An indoor robot cart rests its front on one swivel caster under a slotted aluminium arm. This part joins the two. Dimensions count from the swivel axis.

- Arm: 30 mm wide, from 20 mm ahead of the axis to 80 mm behind it. Its corners are rounded to 2 mm, so the underside is flat over 26 mm. A slot 8.2 mm wide runs along its middle and takes M6 slot nuts; a screw may enter it by 9 mm.
- Caster: M10 stem with 11 mm of thread above its collar. The collar must seat 12 mm below the arm.
- Load: 280 N upward at the wheels in a hard stop; they touch the floor 26 mm from the axis in any direction.
- Use: indoors and dry, with 10 mm sills.
- Number: 50 a year.

The arm's slot takes only M6, so the M10 stem needs a thread of its own. The collar height fixes a thickness of 12 mm, which holds all 11 mm of the stem's thread. I laser-cut the plate from 6061, tap and countersink it, tumble it and anodise it.

It is as wide as the arm and 85 mm long, and its front edge is flush with the arm's end. The wheel load then presses the plate against the arm. The worst pull on the screws comes with the wheels out to one side: 280 x (26 - 13) = 3.6 N m about the edge of the arm's flat. Two screws 13 mm from that edge share 280 N.

They are countersunk M6, 23 and 50 mm behind the stem. At 20 mm long they enter the slot by 8 mm and stop 1 mm short of its floor.

The part in build123d (millimetres):

```python
"""Caster plate. The swivel axis is at y = -65, the front is -y, and the underside is at z = 0."""

from build123d import *

CLEARANCE = {2: 2.4, 2.5: 2.9, 3: 3.4, 4: 4.5, 5: 5.5, 6: 6.6}
SINK = 2.24  # ISO 10642 head, in thread diameters
BAR = 30
CAP_T = 3
NOSE_Y = -88
CASTER_Y = -65
CASTER_PLATE_L, CASTER_PLATE_T, CASTER_SCREWS = 85, 12, (-42, -15)
DOWN = (Align.CENTER, Align.CENTER, Align.MAX)
X = Vector(1, 0, 0)
Z = Vector(0, 0, 1)


def at(point, normal=Z, along=None):
    """A place with its z along the normal and its x along the second direction."""
    return Location(Plane(origin=point, x_dir=along, z_dir=normal))


def level(z):
    return Pos(0, 0, z)


def holes(face, points, d, depth):
    with Locations(face), Locations(*points):
        Cylinder(d / 2, depth, align=DOWN, mode=Mode.SUBTRACT)


def countersunk(face, points, d, depth):
    with Locations(face), Locations(*points):
        CounterSinkHole(CLEARANCE[d] / 2, SINK * d / 2, depth, 90)


def block(size, radius, place=(0, 0, 0), mode=Mode.ADD):
    """A block with round upright corners that stands on the place."""
    with BuildSketch(place if isinstance(place, Location) else Pos(place)) as sketch:
        RectangleRounded(size[0], size[1], radius)
    extrude(sketch.sketch, size[2], mode=mode)


with BuildPart() as plate:
    block((BAR, CASTER_PLATE_L, CASTER_PLATE_T), 3, (0, NOSE_Y + CAP_T + CASTER_PLATE_L / 2, 0))
    holes(level(CASTER_PLATE_T), [(0, CASTER_Y)], 10, CASTER_PLATE_T)
    countersunk(at((0, 0, 0), -Z, -X), [(0, y) for y in CASTER_SCREWS], 6, CASTER_PLATE_T)

result = plate.part
```
